Two corrugated hoses, 24 mm across, run side by side from a machine's base to the top of its lift column, and need holding at both ends. One holder sits on the 16 mm high edge of the column's top plate, the other flat on the base. Both seats have two M5 threads 100 mm apart; from the first thread, the hoses' axes lie 22 and 60 mm along and 24 mm off the seat, at right angles to the line of the threads. A fitter must be able to press the hoses in and pull them out by hand, and the moving hoses tug sideways with up to 20 N. The hall is dry, and 200 holders are used a year.

Hands, not tools, open this part, so it needs a springy plastic. At 200 a year a mould isn't worth making, and PA12 printed from powder bends without cracking.

Each hose snaps into an open ring with a 24 mm bore and a 3.5 mm wall. The mouth is 19 mm wide, so the hose and the lips have to give 2.5 mm on each side. The ring still wraps about 255° of the hose, and the mouth faces away from the seat, where a hand can reach it.

Smooth bores, just as wide as the hoses, wouldn't keep a hose from sliding lengthwise when the lift moves. So a rib runs round each bore at mid-height, 1.5 mm wide and 1.5 mm high, and lies in a groove of the hose. It ends at the mouth, which stays 19 mm wide. Before the holder is made, measure the groove, and fit the rib to it.

Webs 22 mm wide join the rings to an 8 mm thick back, 112 mm long, with two 5.5 mm holes for the M5 screws. The holder is 16 mm high, the same as the plate's edge.

It is printed with the rings lying flat, so the lips bend along the layers and don't peel them apart.

CAD program (FreeCAD, mm):

```python
"""Hose holder. Two clips that the hoses snap into.

The origin is the middle of the column's top plate, on its underside: the seat lies on y = -98, the first thread at x = -84 and z = 8, and the mouths face -y.
"""

import FreeCAD as App
import Part
from FreeCAD import Vector

HOSE_D = 24
TOP_PLATE = 16
TOP_PLATE_WIDTH = 196
HOSE_HOLDER_X, HOSE_HOLDER_Y, HOLDER_SCREWS_X, HOLDER_MOUTH = (-62, -24), -122, (-84, 16), 19
RIB_WIDTH, RIB_HEIGHT = 1.5, 1.5  # to be fitted to the hose's groove, as measured
CLEARANCE = {2.5: 2.9, 3: 3.4, 4: 4.5, 5: 5.5, 6: 6.6, 8: 9, 10: 11, 12: 13.5}


def clip_cylinder(x, radius, z=0, height=TOP_PLATE):
    """A cylinder on a clip's axis, with its seam towards the mouth."""
    centre = Vector(x, HOSE_HOLDER_Y, z)
    cylinder = Part.makeCylinder(radius, height, centre)
    cylinder.rotate(centre, Vector(0, 0, 1), -90)
    return cylinder


# A rib in each clip lies in the hose's corrugation
back = -TOP_PLATE_WIDTH / 2
bar_length = HOLDER_SCREWS_X[1] - HOLDER_SCREWS_X[0] + 12
holder = Part.makeBox(bar_length, 8, TOP_PLATE, Vector(HOLDER_SCREWS_X[0] - 6, back - 8, 0))
for x in HOSE_HOLDER_X:
    neck = Part.makeBox(22, back - HOSE_HOLDER_Y, TOP_PLATE, Vector(x - 11, HOSE_HOLDER_Y, 0))
    holder = holder.multiFuse([neck, clip_cylinder(x, HOSE_D / 2 + 3.5)])
    holder = holder.cut(clip_cylinder(x, HOSE_D / 2))

    # the ribs, rooted 1 deep in the rings
    rib_z = (TOP_PLATE - RIB_WIDTH) / 2
    rib = clip_cylinder(x, HOSE_D / 2 + 1, rib_z, RIB_WIDTH)
    rib = rib.cut(clip_cylinder(x, HOSE_D / 2 - RIB_HEIGHT, rib_z, RIB_WIDTH))
    holder = holder.fuse(rib)

    mouth = Part.makeBox(HOLDER_MOUTH, HOSE_D, TOP_PLATE,
                         Vector(x - HOLDER_MOUTH / 2, HOSE_HOLDER_Y - HOSE_D, 0))
    holder = holder.cut(mouth)

for x in HOLDER_SCREWS_X:
    holder = holder.cut(Part.makeCylinder(CLEARANCE[5] / 2, 8, Vector(x, back - 8, TOP_PLATE / 2), Vector(0, 1, 0)))

result = holder.removeSplitter()
Part.show(result)
```
